This plate joins the two side walls of a small robot car and holds its electronics above and its battery box below, about 170 g in all.

Datum: x from the centre line, y rearward from the front axle, z up from the plate's underside.

- Walls: inner faces at x = ±29.5, 4.5 mm thick, with gearboxes against their outsides. Each has slots 4.9 mm high at y 7.8 to 15.7 and 67.8 to 82.2, and a 3.4 mm hole at y = 61.
- 5.4 mm shaft ends stand 4.5 mm inside the walls at y = 0 and 91, z = -1.
- M3 nuts on the walls at y = 20, z = 7.75, reach 2.7 mm inward with their screw ends.
- Controller, M3: (-24.13, 74.33), (24.13, 73.06), (-19.05, 22.26), (8.89, 22.26).
- Battery box, M3: (0, 48), (0, 80).
- Light board below, M3: (±24.5, 13.5). Its 7.9 x 3.8 mm plug passes up near (-8.5, 20).
- The walls' thickness varies by ±0.2 mm. 3,000 a year.

The shaft ends set the length. The plate runs from y = 6 to 86.5, which leaves 3.3 mm to the front pair and 1.8 mm to the rear pair.

A flat laser-cut acrylic plate, 4.5 mm thick, carries 1.7 N easily, so the effort goes into the joints. Two tabs at each end locate it in the walls. They are 4.1 mm long, to stay short of the gearboxes even behind a 4.3 mm wall, and have cut corners to lead them in. A T-slot at y = 61 holds an M3 nut for the screw through each wall, so the threads are steel and stand rebuilding.

A motor nut tightened with a corner down sits less than 0.1 mm above the nominal top face, and 4.7 mm sheet would touch it. A relief 3 mm deep and 6 mm wide in each edge clears it. The light's plug goes through a 9 x 7 mm slot. Every board and box hole is 3.4 mm, free for M3.

The part in build123d (millimetres):

```python
"""Base plate."""

from build123d import *

SIDES = (-1, 1)
PLATE = 4.5
CROSS_TAB, LEAD_IN = 4.1, 0.7  # a cross plate's tab ends short of the gearbox behind the thinnest wall, and every tab has cut corners
M3_FREE = 3.4
NUT_SLOT, NUT_DEPTH, SCREW_DEPTH = (5.75, 2.7), 3, 8.5  # T-slot for an ISO 4032 M3 nut
WALL_OUT = 34
WALL_IN = WALL_OUT - PLATE
BASE_YS = (6, 86.5)
BASE_TABS = ((8, 15.5), (68, 82))
BASE_SCREW_Y = 61
NUT_RELIEF, LIGHT_SLOT = (3, 6), ((-13, -4), (16.5, 23.5))  # in the base plate, for a motor's nut and for the floor light's lead and plug
MOUNT_X = 20
UNO_Y = 54
UNO_HOLES = [(-24.13, 20.33), (24.13, 19.06), (-19.05, -31.74), (8.89, -31.74)]
LIGHT_SCREW_X = 24.5
LIGHT_Y = 13.5
HOLDER_Y = 64
HOLDER_SCREWS = 32


def span(xs, ys, grow=0, mode=Mode.ADD):
    """A rectangle between two x and two y."""
    with Locations((sum(xs) / 2, sum(ys) / 2)):
        Rectangle(abs(xs[1] - xs[0]) + grow, abs(ys[1] - ys[0]) + grow, mode=mode)


def t_slot():
    """The slot of a screw that enters an edge at the origin toward -y, crossed by the slot of its nut."""
    with BuildSketch() as slot:
        span((-M3_FREE / 2, M3_FREE / 2), (1, -SCREW_DEPTH))
        span((-NUT_SLOT[0] / 2, NUT_SLOT[0] / 2), (-NUT_DEPTH, -NUT_DEPTH - NUT_SLOT[1]))
    return slot.sketch


def tab(width, length):
    """A tab that leaves an edge at the origin toward +y, with its lead-in."""
    with BuildSketch() as outline:
        span((-width / 2, width / 2), (0, length))
        chamfer(outline.vertices().group_by(Axis.Y)[-1], LEAD_IN)
    return outline.sketch


def wall_joint(tabs, screw=None):
    """Both ends of a cross plate: the tabs, each between two y, and the T-slot of the screw."""
    for side in SIDES:
        for ys in tabs:
            with Locations(Location((side * WALL_IN, sum(ys) / 2), -side * 90)):
                add(tab(ys[1] - ys[0], CROSS_TAB))
        if screw is not None:
            with Locations(Location((side * WALL_IN, screw), -side * 90)):
                add(t_slot(), mode=Mode.SUBTRACT)


with BuildPart() as plate:
    with BuildSketch():
        span((-WALL_IN, WALL_IN), BASE_YS)
        wall_joint(BASE_TABS, BASE_SCREW_Y)
        with Locations(*[(side * WALL_IN, MOUNT_X) for side in SIDES]):
            Rectangle(2 * NUT_RELIEF[0], NUT_RELIEF[1], mode=Mode.SUBTRACT)
        span(*LIGHT_SLOT, mode=Mode.SUBTRACT)
        with Locations(*[(side * LIGHT_SCREW_X, LIGHT_Y) for side in SIDES], *[(0, HOLDER_Y + side * HOLDER_SCREWS / 2) for side in SIDES],
                       *[(x, UNO_Y + y) for x, y in UNO_HOLES]):
            Circle(M3_FREE / 2, mode=Mode.SUBTRACT)
    extrude(amount=PLATE)

result = plate.part
```
